Two AA cells lie side by side in a toy's battery bay, one plus and one minus toward you. Connect them; we need 400,000 pieces a year.

Datum: the bay's roof, midway between the cells. The cell axes are 14.8 mm apart and 7.4 below the roof. Each has a slot in the end wall, 12.1 wide and 0.7 thick at the roof, open at the bottom 14.8 below. The slots are joined along their lowest 3.4 mm. In front of each slot stand lips 1.3 mm thick with a 6 mm window. Only the plus pip, at least 1 mm high, may make contact there; a reversed cell must not. At the minus cell a spring of 3.9 mm inner diameter is soldered on.

Slits of 0.7 × 3.4 mm pass through the 1.5 mm roof, 10.4 either side of the datum, to hold the piece. Current: 0.4 A, briefly 0.95 A.

One strip of steel DC01, 0.3 mm thick, does all of this. It is stamped, because the volume pays for a progressive tool, and nickel plated for contact and solder.

Two pads, 12 wide and 14.2 high, slide up into the slots. A strap 2.5 mm high joins them at the bottom, where the slots are open to each other. At 0.95 A it carries 0.95/(2.5 × 0.3) = 1.3 A/mm².

Each pad has a dimple 0.9 mm high on the cell's axis. With the strip against the end wall, its top lies 0.8 mm behind the lips' face. A 1 mm pip reaches it, but a flat minus end does not. The dimple's foot is 3.8 mm across, so the same shape centres the spring at the other cell.

Two tags, 3 mm wide, pass through the roof and are folded down over 3 mm. They need no screw.

CAD program (FreeCAD, mm):

```python
"""Bridge, drawn as fitted, with its tags folded.
The origin is midway between the cells, on the back of the strip at the strap's lower edge, 14.2 below the bay's roof; y points up, z toward the cells.
CELL_Z and BAY_ROOF are heights in the toy; only their difference counts here."""

import math
import FreeCAD as App
import Part
from FreeCAD import Vector

SIDES = (-1, 1)  # left, right
DRAFT = 0.6
CELL_PITCH = 14.8
CELL_Z = 27.7
BAY_ROOF = 35.1
BAY_WALL = 1.5
STRIP, CONTACT_W, CONTACT_H, STRAP_H, DIMPLE_D, DIMPLE_H = 0.3, 12, 14.2, 2.5, 2, 0.9
DIMPLE_Y = CELL_Z - BAY_ROOF + CONTACT_H
TAG_X, TAG_W, TAG_FOLD = 3, 3, 3  # each contact's tags pass through the roof and are folded down on it
TAG_FLAT = BAY_WALL - STRIP + 0.75 * math.pi * STRIP + TAG_FOLD
Z = Vector(0, 0, 1)


def post(at, way, d, length, draft=DRAFT):
    """A drafted boss or cored hole that is d across at its start, and grows along way."""
    return Part.makeCone(d / 2, d / 2 + length * math.tan(math.radians(draft)), length, Vector(*at), way)


def contact_pads(cells):
    """x of the middle and of the tag of each pad of a contact."""
    return [(0, TAG_X)] if cells == 1 else [(side * CELL_PITCH / 2, side * (CELL_PITCH / 2 + TAG_X)) for side in SIDES]


def contact_outline(cells, tag_l):
    """Corners of a contact in the flat: a pad with a tag for each cell, joined by a strap."""
    half, pads, tip = CONTACT_W / 2, contact_pads(cells), CONTACT_H + tag_l
    corners = [corner for x, tag in pads for corner in (
        (x - half, STRAP_H), (x - half, CONTACT_H - 0.6), (x - half + 0.6, CONTACT_H), (tag - TAG_W / 2, CONTACT_H), (tag - TAG_W / 2, tip),
        (tag + TAG_W / 2, tip), (tag + TAG_W / 2, CONTACT_H), (x + half - 0.6, CONTACT_H), (x + half, CONTACT_H - 0.6), (x + half, STRAP_H))]
    return [(pads[-1][0] + half, 0), *corners[-2:0:-1], (pads[0][0] - half, 0)]


def folded_tag(tag):
    """The bend and the folded end of the tag at x = tag."""
    x, y, z = tag - TAG_W / 2, CONTACT_H + BAY_WALL - STRIP, 2 * STRIP  # the bend's axis
    inner, outer, top = STRIP, 2 * STRIP, z + TAG_FOLD
    c = math.sqrt(0.5)
    a, b = Vector(x, y, z - outer), Vector(x, y + outer, z)
    d, e = Vector(x, y + inner, z), Vector(x, y, z - inner)
    b_top, d_top = Vector(x, y + outer, top), Vector(x, y + inner, top)
    profile = Part.Wire([
        Part.Arc(a, Vector(x, y + outer * c, z - outer * c), b).toShape(),
        Part.LineSegment(b, b_top).toShape(),
        Part.LineSegment(b_top, d_top).toShape(),
        Part.LineSegment(d_top, d).toShape(),
        Part.Arc(d, Vector(x, y + inner * c, z - inner * c), e).toShape(),
        Part.LineSegment(e, a).toShape()])
    return Part.Face(profile).extrude(Vector(TAG_W, 0, 0))


cells = 2
folded = True

outline = [Vector(x, y, 0) for x, y in contact_outline(cells, BAY_WALL - STRIP if folded else TAG_FLAT)]
plate = Part.Face(Part.makePolygon(outline + outline[:1])).extrude(Z * STRIP)
for x, tag in contact_pads(cells):
    plate = plate.fuse(post((x, DIMPLE_Y, STRIP), Z, DIMPLE_D + 2 * DIMPLE_H, DIMPLE_H, -45))
    plate = plate.cut(post((x, DIMPLE_Y, 0), Z, DIMPLE_D + 2 * DIMPLE_H, DIMPLE_H, -45))
    if folded:
        plate = plate.fuse(folded_tag(tag))

result = plate.removeSplitter()
Part.show(result)
```
